- Small gear that meshes inside a pool robot's wheel; the same piece drives the wheels and takes power off for the brushes.
- Mates with an internal ring gear: 96 teeth, module 2, 20° pressure angle, moulded plastic. Distance between the axes: 80 mm.
- Datum: the face of the bush flange beside it, outward positive. On the two motor-driven shafts that flange stands 0.5 mm further in.
- Ring teeth run from 0.7 to 14.2 mm; a clip on the shaft stands at 13.3 mm.
- Shaft: stainless steel, 8 mm, with a flat 2.6 mm from its axis.
- Torque 0.9 N·m at 170 rpm, with peaks of 1.4 N·m.
- Runs open in pool water with sand, ungreased.
- 180,000 a year.

The 80 mm between axes sets the size: (96 − 16) × 2 / 2 = 80, so the pinion has 16 teeth. It is 13 mm wide and fills the room between flange and clip.

Acetal runs wet without grease, and moulding suits 180,000 a year. The peak force on a tooth is 1,400 / 16 = 88 N. Over 12.5 mm of mesh, with a form factor of 0.295, that bends the root with about 12 MPa. The teeth are 0.2 mm thinner than half a pitch, so sand can pass.

A ring-shaped recess, 10.2 mm deep, leaves 2.5 mm under the teeth and 3 mm round the bore. Even walls shrink evenly and keep the gear round.

The D-bore fits closely over 8 mm in its middle and opens slightly toward both ends for the mould. At the peak, the flat's edge sees about 3 × 1,400 / (3.04² × 8) = 57 MPa. This is the hardest-worked spot and needs a test.

CAD program (build123d, mm):

```python
"""Pinion. z points outward from its inner end, which stands 0.2 mm outside the bush flange's face, or 0.7 mm on the motor-driven shafts."""

import math
from build123d import *

SIDES = (-1, 1)
DRAFT = 0.6  # degrees, on the teeth and on the bore beyond its land
MODULE, PRESSURE_ANGLE, BACKLASH = 2, 20, 0.4
PINION_TEETH = 16
PINION_W = 13
JOURNAL_D = 8
JOURNAL_FLAT = 2.6
FIT, LEAD_IN, BORE_LAND = 0.1, 0.4, 8


def oblong(width, length, radius=0, at=(0, 0)):
    return [(at[0] + a * width / 2, at[1] + b * length / 2, radius) for a, b in ((1, -1), (1, 1), (-1, 1), (-1, -1))]


def turns(corners):
    """Each corner with its radius and the directions in and out of it."""
    points = [Vector(c[0], c[1]) for c in corners]
    return [(p, c[2] if len(c) > 2 else 0, (p - points[k - 1]).normalized(), (points[(k + 1) % len(points)] - p).normalized())
            for k, (p, c) in enumerate(zip(points, corners))]


def outline(corners):
    """A face from corners (u, v) or (u, v, radius)."""
    ends, edges = [], []
    for p, radius, before, after in turns(corners):
        half = math.radians(before.get_angle(after)) / 2
        ends.append((p - before * radius * math.tan(half), p + after * radius * math.tan(half),
                     p + (after - before).normalized() * radius * (1 / math.cos(half) - 1) if radius * half > 1e-6 else None))
    for (_, last, _), (start, end, middle) in zip([ends[-1], *ends], ends):
        edges.append(Edge.make_line(last, start))
        if middle is not None:
            edges.append(Edge.make_three_point_arc(start, middle, end))
    face = Face(Wire(edges))
    return face if face.normal_at().Z > 0 else -face


def peg(at, d, start, end, draft=1.0, plane=Plane.XY):
    """A round boss or hole, of diameter d at start; draft narrows it toward the end."""
    base = Plane(plane.from_local_coords((at[0], at[1], start)), plane.x_dir, plane.z_dir * math.copysign(1, end - start))
    length = abs(end - start)
    return Solid.make_cone(d / 2, d / 2 - length * math.tan(math.radians(draft)), length, base) if draft else Solid.make_cylinder(d / 2, length, base)


def d_section(d, flat):
    """A round with a flat on its +x side."""
    return (Face(Wire.make_circle(d / 2)) & outline(oblong(2 * d, 2 * d, at=(flat - d, 0)))).face()


def flatted_bore(d, flat, start, end):
    """The hole for a flatted shaft: it fits over a land in the middle, and opens toward a lead-in at each end."""
    half = (end - start) / 2
    easy = (half - LEAD_IN - BORE_LAND / 2) * slope(DRAFT)
    stations = [(BORE_LAND / 2, 0), (half - LEAD_IN, easy), (half, easy + LEAD_IN)]
    return Solid.make_loft([Pos(0, 0, start + half + s * z) * d_section(d + FIT + 2 * more, flat + FIT / 2 + more).outer_wire()
                            for s in SIDES for z, more in stations[::s]], ruled=True)


def polar(radius, angle):
    return radius * math.cos(math.radians(angle)), radius * math.sin(math.radians(angle))


def slope(angle):
    return math.tan(math.radians(angle))


def teeth(count, root, tip, extra):
    """An involute outline with a tooth on +x, thicker than half a pitch by extra."""
    base = MODULE * count / 2 * math.cos(math.radians(PRESSURE_ANGLE))
    involute = lambda radius: math.sqrt(max((radius / base) ** 2 - 1, 0)) - math.acos(min(base / radius, 1))
    half = lambda radius: math.degrees((math.pi * MODULE / 2 + extra) / (MODULE * count) + involute(MODULE * count / 2) - involute(radius))
    start, edges = max(root, base), []
    for k in range(count):
        middle = 360 * k / count
        up, down = ([polar(r, middle + way * half(r)) for r in (start, (start + tip) / 2, tip)] for way in (-1, 1))
        feet = polar(root, middle - half(root)), polar(root, middle + half(root)), polar(root, middle + 360 / count - half(root))
        edges += [Edge.make_line(feet[0], up[0])] * (root < base) if root < base else []
        edges += [Edge.make_three_point_arc(*up), Edge.make_line(up[2], down[2]), Edge.make_three_point_arc(*down[::-1])]
        edges += [Edge.make_line(down[0], feet[1])] if root < base else []
        edges.append(Edge.make_line(feet[1], feet[2]))
    return Wire(edges)


def spur(count, less=0.0):
    return teeth(count, MODULE * (count / 2 - 1.25) - less, MODULE * (count / 2 + 1) - less, -BACKLASH / 2 - 2.2 * less)


less = PINION_W * slope(DRAFT)
with BuildPart() as pinion:
    add(Solid.make_loft([spur(PINION_TEETH, -less / 2), Pos(0, 0, PINION_W) * spur(PINION_TEETH, less / 2)], ruled=True))
    add(peg((0, 0), 22, 0, PINION_W - 2.8, 2) - peg((0, 0), 14, 0, PINION_W - 2.8, -2), mode=Mode.SUBTRACT)
    add(flatted_bore(JOURNAL_D, JOURNAL_FLAT, 0, PINION_W), mode=Mode.SUBTRACT)

result = pinion.part
```
